Behind a vacuum's roller we need a flexible lip that stops dirt from escaping under the robot and guides it up into the suction port. The robot mostly drives forward, over hard floors, rugs and sills.

Heights are from the floor. The lip is fixed to the front face of a plastic rib, 158 long, which reaches from 8.6 down to 5.6. The rib hangs from a frame whose underside is at 8.6. The roller's bristles pass about 2 mm ahead of the rib's top edge and further away lower down.

The lip must not drag on a hard floor, and it must fold when the robot crosses a sill. Grit, hair and damp reach it. Quantity: 60,000 a year.

A flat strip does this, so I die-cut it from natural rubber sheet, which folds and springs back many times. A mould would add nothing.

The strip is 158 long, as long as the rib, and 8 high. Its top is level with the frame's underside at 8.6, so its lower edge hangs 0.6 mm above the floor: close enough to stop crumbs, without drag on a flat floor. The upper 3 mm are glued to the rib, and the lower 5 mm are free to fold.

It is 1 mm thick, which leaves about 1 mm to the bristles. It lies on the rib's front face. Driving forward, a rug or sill pushes it back against the rib, so the load presses the glued joint together and doesn't peel it.

The part in CadQuery (millimetres):

```python
"""Guard lip, drawn lying flat: y runs up it from its lower edge, which hangs 0.6 above the floor, and z through its thickness."""

import cadquery as cq

WALL = 2
ROLLER_L = 154

PLUG_FACE = ROLLER_L / 2 + WALL
LIP_H = 8
LIP_T = 1

result = cq.Workplane("XY").box(2 * PLUG_FACE, LIP_H, LIP_T, centered=(True, False, False))
```
